- Carries a pneumatic swing cylinder beside a gripper's frame. The cylinder turns a finger under the blank, as a catch if vacuum fails.
- Frame bar: 12 mm thick, with two M6 threads in its top edge, 44 apart.
- Cylinder: 48 mm across, hanging with its top face level with that edge. Its axis is 59 mm from the bar's middle, on the centre line between the threads.
- In the cylinder's top: M5 threads 16 mm either side of the axis, square to the bar; two 11 mm air stubs, 13 mm either side, along the bar. The stubs rise 32 mm.
- Finger: aluminium, 16 x 10 mm, reaching 105 mm from the cylinder's axis. Turned in, it points square to the bar and ends 40 mm beyond it, 145 mm below the plate and 21 mm under a 5 mm thick blank.
- Load: a sixth of a 30 kg blank, anywhere along the finger: about 110 N during a 12 m/s² stop, and about 760 N when the blank drops onto the finger.
- 360 a year; indoors, oil mist.

The cylinder's top and the bar's edge share one level, so a flat plate laid across both is enough, with no bend or spacer. It is laser-cut from 15 mm 6061-T6 and drilled.

The outline follows its two neighbours: rounded at R25 over the 48 mm cylinder, then widening to 62 mm over the bar, so that the M6 holes keep 5 mm or more of edge. Two 13 mm holes let the air stubs through with 1 mm all round.

The drop is the hardest load. The finger bends 1 mm at its end for every 245 N, so it stops 5 kg after a fall of 21 mm with 49 + √(49² + 2 x 245 x 49 x 21) = 760 N. Nearer the cylinder the finger is stiffer, but the blank, a wide 5 mm sheet, bends more easily still, so 760 N serves for the whole finger.

Close to the cylinder's axis, the load hangs up to 53 mm outside the bar's face and tips the plate over that edge, 6 mm from the screws: 760 x 53 / 6 = 6700 N, shared by two M6, which bear 11600 N each in class 8.8. At the finger's end it tips the plate over the bar's other edge, with 760 x 40 / 6 = 5100 N. Bending at the bar is 760 x 53 / 2250 = 18 N/mm². It is greatest at the cylinder's axis, where the air holes leave 27 mm of width: at most 760 x 105 / 1020 = 78 N/mm², against a yield strength of 240. Strength alone takes 15 x √(78 / 240) = 8.6 mm of the thickness. The rest buys stiffness, since the finger hangs far below the plate.

CAD program (CadQuery, mm):

```python
"""Cylinder plate."""

import cadquery as cq


def pair(dx, x=0, y=0):
    return [(x - dx / 2, y), (x + dx / 2, y)]


CLEARANCE = {3: 3.4, 4: 4.5, 5: 5.5, 6: 6.6, 8: 9, 10: 11, 12: 13.5}
BAR_T = 12
FRAME_Y = 355
CYLINDER_Y = 408
CYLINDER_SCREWS = [(0, -16), (0, 16)]
CYLINDER_PORTS = pair(26)
CYLINDER_PLATE_T = 15
CYLINDER_PLATE_SCREWS = pair(44, 0, CYLINDER_Y - FRAME_Y + BAR_T / 2)

plate = (
    cq.Workplane("XY")
    .polyline([(-25, -26), (25, -26), (31, 68), (-31, 68)])
    .close()
    .extrude(CYLINDER_PLATE_T)
    .edges("|Z").edges("<Y").fillet(25)
    .edges("|Z").edges(">Y").fillet(8)
)

result = (
    plate.faces(">Z")
    .workplane(origin=(0, 0, 0))
    .pushPoints(CYLINDER_SCREWS)
    .hole(CLEARANCE[5])
    .pushPoints(CYLINDER_PORTS)
    .hole(13)
    .pushPoints(CYLINDER_PLATE_SCREWS)
    .hole(CLEARANCE[6])
)
```
